Propeller guards on our multicopter need something to bolt to above the beams. That is this part; 16 are needed a year.

Take the middle of the beam's top face as datum, with y across the beam. The guard's bracket has two M6 screws that run across the beam, 50 and 180 mm up. Someone may push the guard sideways with 100 N in any direction, and one of these parts may get all of it at the upper screw.

The beam is 60 mm wide, with T-slots 8.2 mm wide at y = ±10 and a 6.5 mm key hole through each. A similar part below the beam is fastened at y = +10, and its key comes down through yours. The hole at y = -10 is free for you.

The propeller's tip passes 75 mm from the datum, measured along the beam. The craft's height limit lies 311 mm above the beam. It works in a dry hall, within reach of hands.

This is a short column with a moment of 100 N × 180 mm = 18 N m at its foot. I use 40 x 60 profile in 6063-T6, with the 60 mm side across the beam to cover its full width. The 40 mm side reaches only 20 mm toward the propeller and leaves 55 mm to its tip.

The length is 200 mm, which leaves 20 mm above the upper guard screw. Both guard holes are 6.5 mm and run through the slots in the narrow faces.

The profile's two cores stand at y = ±10. The one at -10 is tapped M8, 15 mm deep, at the foot. The one at +10 stays open for the key to the part below. The nearest edge about which the post can tip is 20 mm from the screw, so the push pulls on it with 18,000 / 20 = 900 N. An M8 carries that easily, but only friction stops the post from turning, so it must be well tightened.

It is sawn, drilled and tapped in a jig, then tumbled, because its ends are within reach.

The model, in FreeCAD:

```python
"""Upper post, foot down. z = 0 is the middle of its length, 100 mm above the datum on the beam's top face; y runs across the beam."""

import FreeCAD as App
import Part
from FreeCAD import Vector

RAIL, BEAM, PITCH = 40, 60, 20
SLOT, LIP, WEB, EDGE_R = 8.2, 1.8, 1.5, 2
CORE, BOSS = 6.8, 11.4
CORNER_HOLE, CORNER_IN, PORT_R = 5, 5, 4.3
CORE_TAP = 15  # thread depth
POST_L, GUARD_HOLE = 200, 6.5
GUARD_HOLES = (20, 150)  # from the post's top
HALF = PITCH / 2
CORNER_40 = RAIL / 2 - CORNER_IN
BOTH = (-1, 1)


def corners(w, h):
    return [(sx * (w / 2 - CORNER_IN), sy * (h / 2 - CORNER_IN)) for sx in BOTH for sy in BOTH]


def bar(w, h, x=0, y=0, angle=0):
    """A rectangular bar of the post's length, centred on (x, y)."""
    shape = Part.makeBox(w, h, POST_L, Vector(-w / 2, -h / 2, -POST_L / 2))
    shape.rotate(Vector(0, 0, 0), Vector(0, 0, 1), angle)
    shape.translate(Vector(x, y, 0))
    return shape


def rod(r, x, y):
    """A round bar of the post's length."""
    return Part.makeCylinder(r, POST_L, Vector(x, y, -POST_L / 2))


def section(w, h):
    """A member's extruded section. The 40 series has a slotted skin, a screw port in each corner, and core bosses on webs."""
    ys = (-HALF, HALF)
    skin = bar(w, h).cut(bar(w - 2 * LIP, h - 2 * LIP))

    solids = [bar(2 * CORNER_IN, 2 * CORNER_IN, sx * w / 2, sy * h / 2) for sx in BOTH for sy in BOTH]
    solids += [rod(PORT_R, x, y) for x, y in corners(w, h)]
    for sx in BOTH:
        for sy in BOTH:
            solids.append(bar(CORNER_40, WEB, sx * CORNER_40 / 2, sy * (HALF + CORNER_40 / 2), 45 * sx * sy))
    solids.append(bar(WEB, PITCH))
    solids += [bar(w / 2, WEB, sx * w / 4, 0) for sx in BOTH]
    solids += [rod(BOSS / 2, 0, y) for y in ys]

    voids = [rod(CORE / 2, 0, y) for y in ys]
    voids += [rod(CORNER_HOLE / 2, x, y) for x, y in corners(w, h)]
    voids += [bar(SLOT, 3 * LIP, 0, sy * h / 2) for sy in BOTH]
    voids += [bar(3 * LIP, SLOT, sx * w / 2, y) for sx in BOTH for y in ys]

    outline = bar(w, h)
    outline = outline.makeFillet(EDGE_R, [e for e in outline.Edges if e.BoundBox.ZLength > POST_L / 2])

    shape = skin.multiFuse(solids).common(outline)
    for void in voids:
        shape = shape.cut(void)
    return shape.removeSplitter()


post = section(RAIL, BEAM)
post = post.cut(Part.makeCylinder(8 / 2, CORE_TAP, Vector(0, -HALF, -POST_L / 2)))
for z in GUARD_HOLES:
    post = post.cut(Part.makeCylinder(GUARD_HOLE / 2, BEAM, Vector(0, -BEAM / 2, POST_L / 2 - z), Vector(0, 1, 0)))

result = post
Part.show(result)
```
